At its driven end, a robot vacuum's brush roller needs a cap that takes the torque and keeps four rows of blades and bristles from sliding out of their grooves. Take the end face of the roller's ABS core as zero, outward positive: the core has a 16 mm bore, its grooves lie between lands of 12.8 mm radius, and over the last 3.3 mm the rows are cut down to that radius. The driver is a hexagon 6.5 mm across flats with 0.8 mm corners, whose tip lies at −3 mm; the gear case's wall stands at +2 mm. The roller turns at 1,300 rpm with 0.055 N·m, and 0.14 N·m in a jam. Owners slide it off the driver to remove hair. 60,000 caps are made a year.

The cap has to become one with an ABS core, so it is an ABS injection moulding that can be welded to it. The weld is ultrasonic and needs a place to start: a flat flange on the core's end wouldn't gather the energy, nor would the plug, which has play in the bore. So the flange's inner face has a pointed ridge, 0.4 mm high and 0.8 mm wide at its foot, which melts down in the weld. It stands on a circle of 17.4 mm diameter; there the core's end is unbroken, from the bore to the grooves' floors at 9.4 mm radius.

A plug of 15.96 mm diameter and 8 mm length centres it in the bore. The flange is 1.5 mm thick, which leaves 0.5 mm to the gear case. Its rim reaches 3 mm back over the lands with 0.1 mm of play and shuts the ends of all four grooves.

The hexagonal socket is 6.75 mm across flats, so the roller slides on and off easily, and the driver engages over 4.5 mm. In a jam the driver's rounded corners press square on the six flats, 1.17 mm from their middles, so the flats share about 0.14/0.00117 = 120 N, or 20 N each. Rounded corners in the socket keep that load from starting a crack.

A ring-shaped recess from the inner end separates the socket from the plug's outside. It leaves walls of 1.3 to 1.7 mm instead of a solid lump that would sink and pull the hexagon out of shape.

The part in FreeCAD (millimetres):

```python
"""Drive cap."""

import math
import FreeCAD as App
import Part
from FreeCAD import Vector

DRAFT = 0.6  # degrees, on moulded walls that give no other
THIN_COVE = 0.8
DRIVE_HEX = 6.5
LAND_R = 12.8


def disc(d, start, end, draft=0):
    """A round prism along z, true to size at start; its side leans in by the draft, or out if that is negative."""
    length = abs(end - start)
    base = Vector(0, 0, start)
    way = Vector(0, 0, math.copysign(1, end - start))
    if not draft:
        return Part.makeCylinder(d / 2, length, base, way)
    return Part.makeCone(d / 2, d / 2 - length * math.tan(math.radians(draft)), length, base, way)


def ring(outer, inner, start, end, draft=0):
    return disc(outer, start, end, draft).cut(disc(inner, start, end, -draft))


def hexagon(across, r, z):
    """A hexagon's outline with rounded corners, one of them on +x."""
    reach = (across / 2 - r) / math.cos(math.radians(30))
    arcs = []
    for i in range(6):
        a = math.radians(60 * i)
        centre = Vector(reach * math.cos(a), reach * math.sin(a), z)
        arcs.append(Part.makeCircle(r, centre, Vector(0, 0, 1), 60 * i + 330, 60 * i + 390))
    edges = []
    for i, arc in enumerate(arcs):
        following = arcs[(i + 1) % 6]
        edges.append(arc)
        edges.append(Part.makeLine(arc.valueAt(arc.LastParameter), following.valueAt(following.FirstParameter)))
    return Part.Wire(edges)


def hex_prism(across, r, start, end, draft=DRAFT):
    lean = abs(end - start) * math.tan(math.radians(draft))
    return Part.makeLoft([hexagon(across, r, start), hexagon(across - 2 * lean, r - lean, end)], True, True)


def cupped(room, floor, r):
    """A prism along z whose far edge is rounded: the room of a pocket with a coved floor."""
    return room.makeFillet(r, [e for e in room.Edges if abs(e.CenterOfMass.z - floor) < 0.001])


CORE_BORE, CAP_RIM = 16, 3


def roller_plug():
    plate = disc(2 * LAND_R + 2.8, 0, 1.5)
    rim = ring(2 * LAND_R + 2.8, 2 * LAND_R + 0.2, 0, -CAP_RIM)  # shuts the rows' ends in their grooves
    core = disc(CORE_BORE - 0.04, 0, -8, 1.2)
    director = ring(CORE_BORE + 2.2, CORE_BORE + 0.6, 0, -0.4, 42)  # energy director, which melts down in the weld
    return plate.multiFuse([rim, core, director]).removeSplitter()


def make_drive_cap():
    p = roller_plug()
    p = p.cut(cupped(hex_prism(DRIVE_HEX + 0.25, THIN_COVE, 1.5, -6.2), -6.2, 0.55))
    p = p.cut(cupped(ring(CORE_BORE - 3, 9.8, -8, -0.3, 1.5), -0.3, 0.55))
    return p


result = make_drive_cap()
Part.show(result)
```
